- Drives a track's spur wheel from a planetary gearmotor. 80 a year.
- Datum: the gearbox's front face; distances run outward along its shaft.
- Shaft: 8 mm, ends at 26 mm. Its 2 mm wide key lies from 4 to 18 mm and stands 4.8 mm from the axis.
- Gearbox boss: reaches 2.5 mm. A ball bearing sits on the shaft from 21.5 mm.
- Wheel: 51 teeth, module 1, 20°, from 8.5 to 18.5 mm, with its axis 34.5 mm away.
- Room: radius 10 mm up to 7 mm from the face, 11.7 mm beyond.
- Torque: 3.95 N m rated, 4.9 N m peak, both ways, at 120 rpm.
- It runs in a closed but possibly damp hull.

The centre distance fixes 18 teeth: 2 x 34.5 - 51. At 4.9 N m the tooth force is 4.9 / 0.009 = 544 N. Over 9.7 mm of common face that bends the root with about 182 MPa, which 42CrMo4 bar at 30 HRC carries easily. The flanks decide: they press on the wheel's with about 970 MPa at peak and 870 MPa at rated torque, while such bar stands only some 750 to 850 MPa for long without pitting. So the teeth must be gas-nitrided after cutting, which lifts that to about 1000 MPa and hardly distorts them. The wheel's flanks bear the same pressure and need the same.

The teeth are 11 mm long, so small errors endwise cost little contact, and are thinned by 0.1 mm for backlash. A 6 mm hub of 15 mm diameter lies just below the 15.5 mm root circle, so the hob runs out freely over it. The bore is 8.02 mm, and the keyway is broached right through, 5 mm from the axis. That leaves 2.75 mm under the teeth.

The key takes the torque. An M3 set screw in the hub, opposite the key, only holds the pinion endwise. Blackening and grease guard it against damp.

The part in FreeCAD (millimetres):

```python
"""Pinion. z = 0 is the hub's free end, 2.8 mm outward of the gearbox's front face; z points outward along the shaft."""

import math
import FreeCAD as App
import Part
from FreeCAD import Vector

MODULE = 1
PINION_TEETH = 18
BACKLASH = 0.1
PINION_W = 11
PINION_HUB = 6
PINION_HUB_D = 15
MOTOR_SHAFT = 8
MOTOR_KEY = (2, 14)
UP = Vector(0, 0, 1)
FORE = Vector(-1, 0, 0)
SIDES = (-1, 1)


def polar(radius, angle):
    return Vector(radius * math.cos(math.radians(angle)), radius * math.sin(math.radians(angle)), 0)


def block(x, y, z):
    """A box between two values on each axis."""
    return Part.makeBox(x[1] - x[0], y[1] - y[0], z[1] - z[0], Vector(x[0], y[0], z[0]))


def gear(teeth):
    """Involute spur teeth, 20 degrees, with a tooth on +x."""
    pitch = MODULE * teeth / 2
    base, root, tip = pitch * math.cos(math.radians(20)), pitch - 1.25 * MODULE, pitch + MODULE

    def involute(r):
        a = math.acos(min(base / r, 1))
        return math.tan(a) - a

    def half(r):
        return math.degrees((math.pi * MODULE / 2 - BACKLASH) / (2 * pitch) + involute(pitch) - involute(r))

    edges = []
    for k in range(teeth):
        at, step = 360 * k / teeth, 360 / teeth
        rise, fall = [[polar(r, at + s * half(r)) for r in (root, pitch, tip)] for s in SIDES]
        edges += [
            Part.Arc(*rise).toShape(),
            Part.LineSegment(rise[2], fall[2]).toShape(),
            Part.Arc(*fall[::-1]).toShape(),
            Part.LineSegment(fall[0], polar(root, at + step - half(root))).toShape(),
        ]
    return Part.Face(Part.Wire(edges))


PINION_KEYWAY = 5

teeth = gear(PINION_TEETH).translated(Vector(0, 0, PINION_HUB)).extrude(UP * PINION_W)

# hub, with a 0.3 mm chamfer at its free end
hub_r = PINION_HUB_D / 2
hub = Part.makeCone(hub_r - 0.3, hub_r, 0.3).fuse(
    Part.makeCylinder(hub_r, PINION_HUB - 0.3, Vector(0, 0, 0.3)))
pinion = teeth.fuse(hub).removeSplitter()

# bore, with a lead-in for the shaft
bore_r = (MOTOR_SHAFT + 0.02) / 2
bore = Part.makeCylinder(bore_r, PINION_HUB + PINION_W)
lead_in = Part.makeCone((MOTOR_SHAFT + 0.8) / 2, bore_r, 0.4)
pinion = pinion.cut(bore).cut(lead_in)

keyway = block((0, PINION_KEYWAY), (-MOTOR_KEY[0] / 2, MOTOR_KEY[0] / 2), (0, PINION_HUB + PINION_W))
pinion = pinion.cut(keyway)

# the set screw, opposite the key, only holds it endwise
set_screw = Part.makeCylinder(3 / 2, 9, Vector(0, 0, PINION_HUB / 2), FORE)
pinion = pinion.cut(set_screw)

result = pinion.removeSplitter()
Part.show(result)
```
